- Covers the unpainted end of a steel bottle and the edge of its paint, and gives the nut there a clean face to turn on.
- Datum: the bottle's flat end, 31 mm across, with an 18 mm threaded stem standing in its centre.
- Outside the flat, the bottle curves away: its surface is 3.8 mm down at 48.5 mm diameter, 6.2 at 54.5 and 8.4 at 58.5. From there it slopes at 39 degrees to the axis.
- The nut is 30 mm across, tightened to 25 N m, about 7 kN.
- It shouldn't rub on the paint.
- Rain and mud.
- 4,000 a year, at low cost.

A thin cover at low cost points to sheet: 0.8 mm DC01, which draws well. A laser-cut disc is drawn in one stroke, pierced, trimmed and zinc plated.

Only the flat middle touches the bottle. Its 18.5 mm hole clears the stem, and the nut presses it at some 18 MPa, which soft steel stands.

The flat runs out to about 47 mm, then the skirt drops 5 mm and ends at 58.5 mm with a flare at the bottle's own 39 degrees. The rim therefore follows the paint about half a millimetre away without rubbing. The cone is open downward, so the punch withdraws straight. The upper bend has an inside radius of 1.6 mm, two thicknesses, to avoid cracking.

CAD program (CadQuery, mm):

```python
"""Collar."""

import math

import cadquery as cq

SHOULDER_ANGLE = 39
GAS_HOLE_D = 18.5
COLLAR_TOP_D, COLLAR_CREASE_D, COLLAR_CREASE_H, COLLAR_D = 48.5, 54.5, 5, 58.5
COLLAR_T, COLLAR_R = 0.8, 1.6
d = COLLAR_D


def outer_corner(point, slope_in, slope_out):
    """Corner of the outer skin, COLLAR_T off both lines that meet at point."""
    mean = (slope_in + slope_out) / 2
    length = COLLAR_T / math.cos((slope_out - slope_in) / 2)
    return (point[0] + length * math.sin(mean), point[1] + length * math.cos(mean))


# downward slopes of the collar's side and of its flare
side = math.atan2(COLLAR_CREASE_H, (COLLAR_CREASE_D - COLLAR_TOP_D) / 2)
flare = math.radians(90 - SHOULDER_ANGLE)

top = (COLLAR_TOP_D / 2, 0)
crease = (COLLAR_CREASE_D / 2, -COLLAR_CREASE_H)
rim = (d / 2, crease[1] - (d / 2 - crease[0]) * math.tan(flare))
outer_top = outer_corner(top, 0, side)
outer_crease = outer_corner(crease, side, flare)

profile = cq.Sketch().polygon(
    [
        (GAS_HOLE_D / 2, 0),
        top,
        crease,
        rim,
        (d / 2, rim[1] + COLLAR_T / math.cos(flare)),
        outer_crease,
        outer_top,
        (GAS_HOLE_D / 2, COLLAR_T),
        (GAS_HOLE_D / 2, 0),
    ]
)
for (x, y), radius in (
    (top, COLLAR_R),
    (crease, COLLAR_R),
    (outer_top, COLLAR_R + COLLAR_T),
    (outer_crease, COLLAR_R - COLLAR_T),
):
    profile = (
        profile.vertices(cq.selectors.NearestToPointSelector((x, y, 0)))
        .fillet(radius)
        .reset()
    )

result = cq.Workplane("XZ").placeSketch(profile).revolve(360, (0, 0, 0), (0, 1, 0))
```
